- Swings the thumb of a prosthetic hand through 70° at about 90°/s.
- Worm: hardened steel, single start, right-hand, module 0.6, pitch diameter 6.4 mm, thread 8 mm long. The axes cross at 90°, 9.5 mm apart.
- The wheel sits on a 4.97 mm sleeve. It is clamped between two flat stainless faces, 10 mm across and 4 mm apart, by about 990 N.
- It must slip between these faces at 0.9 N·m and survive that many times.
- Drive torque: 0.18 N·m rated, 0.45 N·m at stall.
- Room: a pocket 7.3 mm from the axis to its wall.
- Greased, and behind a seal.
- 120 a year.

The centre distance leaves a pitch diameter of 2 × 9.5 − 6.4 = 12.6 mm, which is 21 teeth. Their tips reach 6.9 mm, 0.4 mm short of the pocket's wall.

The material is phosphor bronze. It runs well against a hard worm, and its flat faces also serve as the clutch's friction faces. Slip at 0.9 N·m puts 0.9 / 0.0063 = 143 N on a tooth. If one tooth took it all at its tip, 1.3 mm above a root 0.9 mm thick and 4 mm wide, the root would see 6 × 143 × 1.3 / (4 × 0.9²) = 344 MPa. Cast bronze yields at about 150 MPa, so the wheel must be cut from hard-drawn rod, which yields at about 400 MPa. The flank, pressed with 400 MPa at the rated torque, then sees 400 × √(0.9 / 0.18) = about 900 MPa. Such rod begins to yield under a line contact at about 1.8 × 400 = 720 MPa. The teeth stay whole, but the first slips leave a shallow set in the flanks and add a little backlash.

A throated wheel would need a special hob and exact sideways setting. This one is hobbed as a plain helical gear at the worm's lead angle of 5.4°. Such teeth touch a worm only at a point, so they are then lapped with a spare worm until the flanks are slightly hollow. The lapping compound must be a non-embedding one, made for bronze, and is washed off afterwards: common grit would stick in the wheel and grind the worm. Contact becomes a line about 2 mm long, and the lapping also makes the backlash.

The 5 mm bore is reamed, so that the wheel runs true on the sleeve.

CAD program (CadQuery, mm):

```python
"""Worm wheel."""

import math
import cadquery as cq

WORM_MODULE = 0.6
WORM_PITCH_D = 6.4
WHEEL_TEETH, WHEEL_WIDTH, FLANK_HOLLOW, BACKLASH = 21, 4, 0.06, 0.03
WORM_OFFSET = (WORM_PITCH_D + WORM_MODULE * WHEEL_TEETH) / 2
WORM_LEAD, LEAD_ANGLE = math.pi * WORM_MODULE, math.degrees(math.atan(WORM_MODULE / WORM_PITCH_D))
CLUTCH_BORE = 5


def polar(radius, angle):
    return radius * math.cos(math.radians(angle)), radius * math.sin(math.radians(angle))


def heading(a, b):
    return math.degrees(math.atan2(b[1] - a[1], b[0] - a[0]))


def gear_outline(module, teeth, backlash=BACKLASH):
    """Involute teeth of 20 degrees, one of them on +X."""
    pitch_r = module * teeth / 2
    base, root, tip = pitch_r * math.cos(math.radians(20)), pitch_r - 1.25 * module, pitch_r + module

    def half_angle(r):
        roll = lambda at: math.tan(math.acos(min(base / at, 1))) - math.acos(min(base / at, 1))
        return math.degrees((math.pi * module / 2 - backlash) / (2 * pitch_r) + roll(pitch_r) - roll(r))

    radii, outline = [root + (tip - root) * k / 5 for k in range(6)], cq.Workplane("XY")
    for angle in (360 * k / teeth for k in range(teeth)):
        rising, falling = ([polar(r, angle + side * half_angle(r)) for r in radii] for side in (-1, 1))
        outline = (
            outline.spline(rising)
            .threePointArc(polar(tip, angle), falling[-1])
            .spline(falling[::-1])
            .threePointArc(polar(root, angle + 180 / teeth), polar(root, angle + 360 / teeth - half_angle(root)))
        )
    return outline.close()


def lapped_gap(level):
    """What the worm's thread rolls out of a tooth gap, at a level off the wheel's mid-plane."""
    worm_r, flank, rise = WORM_PITCH_D / 2, math.tan(math.radians(20)), WORM_LEAD / (2 * math.pi)
    wheel_r, shallow, crest = WORM_OFFSET - worm_r, worm_r - WORM_MODULE, math.sqrt((worm_r + WORM_MODULE) ** 2 - level ** 2)

    def contact(side, reach):
        """Where a point of the thread, so far from the worm's axis, touches the wheel."""
        radius, height = math.hypot(reach, level), worm_r - reach
        along = side * (WORM_LEAD / 4 + FLANK_HOLLOW + (worm_r - radius) * flank) + rise * math.atan2(level, reach)
        touch = -height / (side * flank * reach / radius + rise * level / radius ** 2)
        point = (wheel_r + height, touch)
        return polar(math.hypot(*point), heading((0, 0), point) + math.degrees((along - touch) / wheel_r))

    rising, falling = ([contact(side, crest + (shallow - crest) * k / 7) for k in range(8)] for side in (-1, 1))
    floor = [polar(wheel_r - 1.15 * WORM_MODULE, heading((0, 0), end)) for end in (falling[0], rising[0])]
    return (
        cq.Workplane("XY", origin=(0, 0, level))
        .spline(rising)
        .lineTo(*falling[-1])
        .spline(falling[::-1])
        .lineTo(*floor[0])
        .lineTo(*floor[1])
        .close()
        .val()
    )


def make_worm_wheel():  # not throated but hobbed at the lead angle, then lapped hollow by a worm
    """Bronze under the hard worm, which bears along lines 2 mm long: 400 MPa on one tooth at the rated torque."""
    twist = math.degrees(WHEEL_WIDTH * math.tan(math.radians(LEAD_ANGLE)) / (WORM_MODULE * WHEEL_TEETH / 2))
    hollow = cq.Solid.makeLoft([lapped_gap(WHEEL_WIDTH * k / 5) for k in range(-2, 3)])
    teeth = (
        gear_outline(WORM_MODULE, WHEEL_TEETH, 0)
        .twistExtrude(WHEEL_WIDTH, twist)
        .rotate((0, 0, 0), (0, 0, 1), -twist / 2)
        .translate((0, 0, -WHEEL_WIDTH / 2))
    )
    gaps = [
        hollow.moved(cq.Location((0, 0, 0), (0, 0, 1), 360 * (tooth + 0.5) / WHEEL_TEETH))
        for tooth in range(WHEEL_TEETH)
    ]
    bore = cq.Workplane("XY").circle(CLUTCH_BORE / 2).extrude(WHEEL_WIDTH, both=True)
    return cq.Workplane(obj=teeth.val().cut(*gaps)).cut(bore)


result = make_worm_wheel()
```
